Insulating base for a three-pole 600 V, 60 A knife switch. Datum: x from the box's load end, y from the middle pole, z from the earthed back wall. Poles: y -43, 0, 43.
- Fuse straps, 18 mm wide: x 273 to 316, underside z 29; M5 screws at x 283 and 297.5; rivet heads 1.8 mm high below, x 304.5 and 311.5.
- Line straps, 14 x 3 mm: from x 322, underside z 16; 3.5 mm screws at x 346; rivet heads 1.8 mm high below, x 326.5 and 333.5.
- Rotor: 16 mm shaft at x 310, z 64, fitted from the front. Collars 8 mm apart at y ±21.5 locate it. A jammed drive pushes it along x with about 550 N near y 58.
- Closed blades stop here, edge at 45 degrees through x 317, z 37.5.
- Arc chutes, 30.4 mm wide: x 336 to 357.5, z 5 to 67.
- Cover plate on z 67; 4.2 mm screws at x 345, y ±21.5; pointed notches, 6 mm wide, in its edge at x 330, y -26.5 and 16.5.
- Removable 1.5 mm barriers: y ±21.5, x 254 to 300, z 28 up; tongues x 274 to 293.5.
- Next insulator's cheeks: y ±51.5 to 55.5, from x 367.5. Its fins lap ribs on this base: y -22.9 to -19.3 and 20.1 to 23.7, from x 371.6.
- Mounting: M5, x 282/324, y ±21.5.
- 1,500 a year.

One piece carries the contacts and places the blades sideways, so the poles line up without adjustment. Compression-moulded BMC suits that: it insulates, holds its shape and takes walls, pockets and pilot holes in one shot. Draft is 0.6 degrees, and the fuse deck is cored from behind to 4.5 mm.

The base has two levels, z 29 for the fuse straps and z 16 for the line straps. Between them a rib at each pole ends in a 45 degree slope, on which the closed blade's edge lands flat.

Walls between the poles fit between the rotor's collars and so place the blades sideways. Further on they form three chambers, 31 mm wide for the 30.4 mm chutes. A cross wall in front of these narrows the way to the line contacts.

A saddle with a 16.6 mm open slot backs up the shaft beside the drive. The slot's floor is round, so the thinner cheek is worst stressed about 5 mm below the line of the 550 N, where it is 8.3 mm thick and 10.3 mm wide: 550 x 5 / (10.3 x 8.3² / 6) = 23 MPa. That is to be tested.

The part in FreeCAD (millimetres):

```python
"""Switch base."""

from math import atan2, cos, degrees, hypot, radians, sin, tan

import FreeCAD as App
import Part
from FreeCAD import Vector

SHEET = 1.5
PLATE = 3
HEAVY = 5
M5 = 5
M5_CLEAR = 5.5
PLAY = 0.3
PITCH = 43
POLES, WALLS = (-PITCH, 0, PITCH), (-PITCH / 2, PITCH / 2)
DRAFT, FOOT, DECK, DECK_T, LINE_DECK = 0.6, 12, 29, 4.5, 16
BASE_X, BASE_HALF, BASE_FLOOR, STEP_X = (271, 371), 62, 5, 316
CHUTE_X = (336, 357.5)
SHIELD_X = 323
CHEEK_X = 367.5
CHEEK_YS = (51.5, 55.5)
RED_X = (330, 358)
RED_Z = 67
RED_SCREW_X = 345
CAP_Z = 50
RIB_OFF = -5
RIB_END = 377
BARRIER, BARRIER_XS, BARRIER_Z = (46, 42), (131, 254), 28
TONGUE_X, TONGUE_L = (20, 39.5), 6
BASE_SCREWS = [(x, y) for x in (282, 324) for y in WALLS]
CLIP_XS = (161, 283)
LINE_W = 14
STRAP_SCREW_XS = (147.5, 297.5)
JAW_XS = (308, 330)
LINE_SCREW_XS = (346, 382.5)
SMALL_SCREW = 3.5
LARGE_SCREW = 4.2
AXIS = (310, 64)
SHAFT = 16
END_PLAY = 0.8
ROTOR_THROW = 45
BLADE_EDGE = -14


def polar(r, angle, origin=(0, 0)):
    return origin[0] + r * cos(radians(angle)), origin[1] + r * sin(radians(angle))


def bearing(a, b):
    return degrees(atan2(b[1] - a[1], b[0] - a[0]))


def swung(point, angle, origin=(0, 0)):
    return polar(hypot(*point), bearing((0, 0), point) + angle, origin)


STRAP_TOP = DECK + HEAVY


def panel(x0, x1, y0, y1, z, radius=0):
    """A rectangular wire at height z, with rounded corners if a radius is given."""
    if not radius:
        corners = [(x0, y0), (x1, y0), (x1, y1), (x0, y1), (x0, y0)]
        return Part.makePolygon([Vector(x, y, z) for x, y in corners])
    centres = [
        (x1 - radius, y0 + radius, 270),
        (x1 - radius, y1 - radius, 0),
        (x0 + radius, y1 - radius, 90),
        (x0 + radius, y0 + radius, 180),
    ]
    arcs = [Part.makeCircle(radius, Vector(x, y, z), Vector(0, 0, 1), a, a + 90) for x, y, a in centres]
    edges = []
    for arc, following in zip(arcs, arcs[1:] + arcs[:1]):
        edges += [arc, Part.makeLine(arc.Vertexes[-1].Point, following.Vertexes[0].Point)]
    return Part.Wire(edges)


def drafted(height):
    """How far a drafted wall leans over a height."""
    return abs(height) * tan(radians(DRAFT))


def discs(d, points, z0, z1):
    """Round pads or pockets from z0 to z1; they narrow toward z1."""
    axis = Vector(0, 0, 1 if z1 > z0 else -1)
    end = d / 2 - drafted(z1 - z0)
    return [Part.makeCone(d / 2, end, abs(z1 - z0), Vector(x, y, z0), axis) for x, y in points]


def pad(panels, z0, z1):
    """Blocks on panels (x0, x1, y0, y1) or (x0, x1, y0, y1, corner radius) from z0 to z1; they narrow toward z1."""
    lean = drafted(z1 - z0)
    blocks = []
    for x0, x1, y0, y1, *radius in panels:
        start = panel(x0, x1, y0, y1, z0, *radius)
        end = panel(x0 + lean, x1 - lean, y0 + lean, y1 - lean, z1, *[r - lean for r in radius])
        blocks.append(Part.makeLoft([start, end], True, True))
    return blocks


def deck_cores(x0, x1, half, screws):
    top = DECK - DECK_T
    bosses = [Part.makeCone(8.5, 8.5 + drafted(top), top, Vector(x, y, 0)) for x, y in screws]
    bays = [(4 - half, WALLS[0] - 4), (WALLS[0] + 4, WALLS[1] - 4), (WALLS[1] + 4, half - 4)]
    return [core.cut(bosses) for core in pad([(x0 + 3, x1 - 3, *y) for y in bays], 0, top)]


def clip_deck(x0, x1, half, screws, barrier_x):
    """A deck for three fuse clips, cored from behind, with two slotted ribs; tapered pockets grip the barriers' tongues."""
    deck = pad([(x0, x1, -half, half, 2)], 0, DECK)[0]
    deck = deck.fuse(pad([(x0 + 1, x1 - 1, y - 4, y + 4) for y in WALLS], DECK, STRAP_TOP + 2))
    deck = deck.cut(deck_cores(x0, x1, half, screws))
    deck = deck.cut(pad([(x0 - 1, barrier_x + BARRIER[0] + 0.5, y - 0.9, y + 0.9) for y in WALLS], STRAP_TOP + 2, BARRIER_Z))
    tongues = [(barrier_x + TONGUE_X[0], barrier_x + TONGUE_X[1], y - SHEET / 2, y + SHEET / 2) for y in WALLS]
    deck = deck.cut(pad(tongues, BARRIER_Z, BARRIER_Z - TONGUE_L - 0.5))
    return deck.removeSplitter()


def screw_wells(points, top):
    return discs(10.5 + (top - FOOT) * 0.02, points, top, FOOT) + discs(M5 + 1, points, FOOT, 0)


def pilots(d, points, top, deep):
    """For thread-cutting screws; a relief keeps the mouth from chipping."""
    return discs(round(0.9 * d, 1), points, top, top - deep) + discs(d + PLAY, points, top, top - 1)


def plate_keys(x, half, length, z0, z1):
    """The pointed ribs that enter the notches in the cover plate's edge."""
    keys = []
    for y in WALLS:
        y += RIB_OFF
        corners = [(x, y - half), (x + length, y), (x, y + half), (x, y - half)]
        key = Part.Face(Part.makePolygon([Vector(*p, z0) for p in corners])).extrude(Vector(0, 0, z1 - z0))
        tip = [e for e in key.Edges if e.CenterOfMass.x > x + length - 0.1]
        keys.append(key.makeFillet(0.55 * half, tip))
    return keys


def at_poles(x):
    return [(x, y) for y in POLES]


(x0, x1), half, low, high, channel = BASE_X, BASE_HALF, 50, CAP_Z + 6, LINE_W / 2 + 0.8
front, rear, wall_x = CHUTE_X[0] - PLAY, CHUTE_X[1] + PLAY, BARRIER_XS[1] + BARRIER[0] + 0.5
walls = [(y - 6, y + 6) for y in WALLS] + [(-half, 3.5 - half), (half - 3.5, half)]
crest, toe = (swung((r, BLADE_EDGE), -ROTOR_THROW, AXIS) for r in (23.5, 29.5))

base = clip_deck(x0, STEP_X, half, BASE_SCREWS[:2], BARRIER_XS[1])

# A saddle beside the drive backs up the rotor's shaft against its push
saddle = pad([(AXIS[0] - 15.5, AXIS[0] + 19, half - 9.5, half + 2)], 0, RED_Z)[0]
saddle = saddle.cut(deck_cores(x0, STEP_X, half, BASE_SCREWS[:2]))
r = SHAFT / 2 + PLAY
left, right = Vector(AXIS[0] - r, 0, AXIS[1]), Vector(AXIS[0] + r, 0, AXIS[1])
bearing_arc = Part.Arc(left, Vector(AXIS[0], 0, AXIS[1] - r), right).toShape()
mouth = Part.makePolygon([right, Vector(right.x, 0, RED_Z), Vector(left.x, 0, RED_Z), left])
slot = Part.Face(Part.Wire([bearing_arc] + mouth.Edges)).extrude(Vector(0, 2 * half, 0))
base = base.fuse(saddle.cut(slot)).removeSplitter()

base = base.fuse(pad([(STEP_X - 2.5, x1, -half, half)], 0, BASE_FLOOR)).removeSplitter()
base = base.fuse(pad([(STEP_X - 2, x1, y - 6, y + 6) for y in POLES], 0, LINE_DECK)).removeSplitter()

# Arc chambers: the cross wall before the chutes, with the open blades in its slots, keeps a finger off the line jaws; the rotor's collars straddle the phase walls
base = base.fuse(pad([(STEP_X - 2.5, rear + 1, *y) for y in walls], 0, low) + discs(17, BASE_SCREWS[2:], 0, low)).removeSplitter()
base = base.fuse(pad([(wall_x, STEP_X, y - 4, y + 4) for y in WALLS], DECK, AXIS[1] - SHAFT / 2 - END_PLAY)).removeSplitter()
base = base.fuse(pad([(SHIELD_X, rear + 1, *y) for y in walls] + [(SHIELD_X, front, -half, half)], 0, RED_Z)).removeSplitter()
base = base.fuse(plate_keys(RED_X[0] + PLAY, 2.5, 7, RED_Z, RED_Z + PLATE)).removeSplitter()
ribs = [(x1 - 2, RIB_END, y + RIB_OFF - 3, y + RIB_OFF + 3) for y in WALLS]
base = base.fuse(pad([(rear, x1, -half, half)] + ribs, 0, high)).removeSplitter()
base = base.cut(pad([(SHIELD_X - 1, x1 + 1, y - channel, y + channel) for y in POLES], RED_Z, LINE_DECK))
cheeks = [sorted((k * (CHEEK_YS[0] - 2), k * (CHEEK_YS[1] + 1.2))) for k in (-1, 1)]
base = base.cut(pad([(CHEEK_X - 1.2, x1 + 1, *y) for y in cheeks], high, 0))
base = base.cut(pad([(rear + 3, x1 + 1, y - 1, y + 3) for y in WALLS], high, high - 12))

# The slope of a rib between the jaws stops the closed blade
stops = pad([(STEP_X + 0.2, toe[0] + 0.5, y - 6, y + 6) for y in POLES], 0, crest[1] - 1)
stops += pad([(STEP_X - 2, toe[0] + 0.5, y - 6, y + 6) for y in POLES], 0, DECK - 1)
corners = [crest, polar(10, -ROTOR_THROW, crest), polar(10, 0, crest), crest]
slope = Part.Face(Part.makePolygon([Vector(x, -half, z) for x, z in corners])).extrude(Vector(0, 2 * half, 0))
base = base.fuse([stop.cut(slope) for stop in stops]).removeSplitter()

base = base.cut(screw_wells(BASE_SCREWS, RED_Z))
base = base.cut(discs(M5_CLEAR, at_poles(STRAP_SCREW_XS[1]) + at_poles(CLIP_XS[1]), DECK, DECK - DECK_T))
for x, z in zip(JAW_XS, (DECK, LINE_DECK)):
    base = base.cut(pad([(x - 6.7, x + 6.7, y - 3.3, y + 3.3, 3) for y in POLES], z, z - 2.2))
base = base.cut(pilots(SMALL_SCREW, at_poles(LINE_SCREW_XS[0]), LINE_DECK, 11))
base = base.cut(pilots(LARGE_SCREW, [(RED_SCREW_X, y) for y in WALLS], RED_Z, 12))

result = base.removeSplitter()
Part.show(result)
```
